This is the work face of a mobile welding table for school and trade shops. Frames are pinned and clamped to it, then welded.
- Pins: 16 mm on a 50.8 mm pitch. Every hole stays open.
- Face: at least 1100 x 650 mm, flat within 1 mm over any 300 mm. No planing machine is available.
- Side plates stand under its edges, outer faces at x ±609.6 and y ±381 mm from the centre. Straight-edged ribs run at x 0 and ±304.8 and at y ±127. All are 9.53 mm thick.
- At each rib crossing, tabs 38.1 mm long form a cross 8.73 mm high. Each rib line ends at a side-plate tab, 36.1 mm wide and 9.53 mm high.
- Load: 17.8 kN standing, up to a quarter of it spread along the middle of one rib cell.
- A return lead carrying 300 A clips on. Expect spatter and grit.
- 400 a year.

The 50.8 mm pitch fits 24 by 15 times into 1219.2 x 762 mm. That gives 360 holes, the outer rows 25.4 mm from the edges. Ribs fall midway between rows, 12.6 mm from the hole edges, so none is blocked. The bores are 16.1 mm for 16 mm pins.

The plate is laser-cut from 9.53 mm S355. A quarter of the load on one cell gives 4.45 kN x 254 mm / 4 = 0.28 kNm. A hole row leaves 208 mm of steel there, so the stress is about 90 MPa.

Flatness comes from the ribs: the plate is clamped down on their straight edges and welded. Six cross slots locate the rib tabs with 0.2 mm of play a side, and the tabs end 0.8 mm below the face. Ten edge notches, 38.1 mm wide, leave a 1 mm weld gap on each side of the side-plate tabs.

The face is sanded and oiled, because paint would break the welding circuit.

The model, in CadQuery:

```python
"""Top plate."""

import cadquery as cq

PLATE = 9.53
PLAY = 0.2  # a side, between laser-cut faces
SIDES = (-1, 1)
LENGTH = 1219.2
WIDTH = 762
BORE, PITCH = 16.1, 50.8  # system 16 bores, 16 +0.2; fixtures on two bolts must be of the 2 in pitch, not of the metric 50
SLOT = PLATE + 2 * PLAY
CELL_X, CELL_Y = 6 * PITCH, 5 * PITCH
RIBS_X, RIBS_Y = (-CELL_X, 0, CELL_X), (-CELL_Y / 2, CELL_Y / 2)
TOP_TAB = 38.1

crossings = [(x, y) for x in RIBS_X for y in RIBS_Y]
top = (
    cq.Workplane("XY")
    .box(LENGTH, WIDTH, PLATE, centered=(True, True, False))
    .faces(">Z")
    .workplane(origin=(0, 0, PLATE))
    # cross slots for the ribs' tabs
    .pushPoints(crossings)
    .rect(TOP_TAB + 2 * PLAY, SLOT)
    .cutThruAll()
    .pushPoints(crossings)
    .rect(SLOT, TOP_TAB + 2 * PLAY)
    .cutThruAll()
    # notches for the aprons' tabs
    .pushPoints([(x, s * WIDTH / 2) for x in RIBS_X for s in SIDES])
    .rect(TOP_TAB, 2 * (PLATE + PLAY))
    .cutThruAll()
    .pushPoints([(s * LENGTH / 2, y) for y in RIBS_Y for s in SIDES])
    .rect(2 * (PLATE + PLAY), TOP_TAB)
    .cutThruAll()
    .rarray(PITCH, PITCH, round(LENGTH / PITCH), round(WIDTH / PITCH))
    .hole(BORE)
)

result = top
```
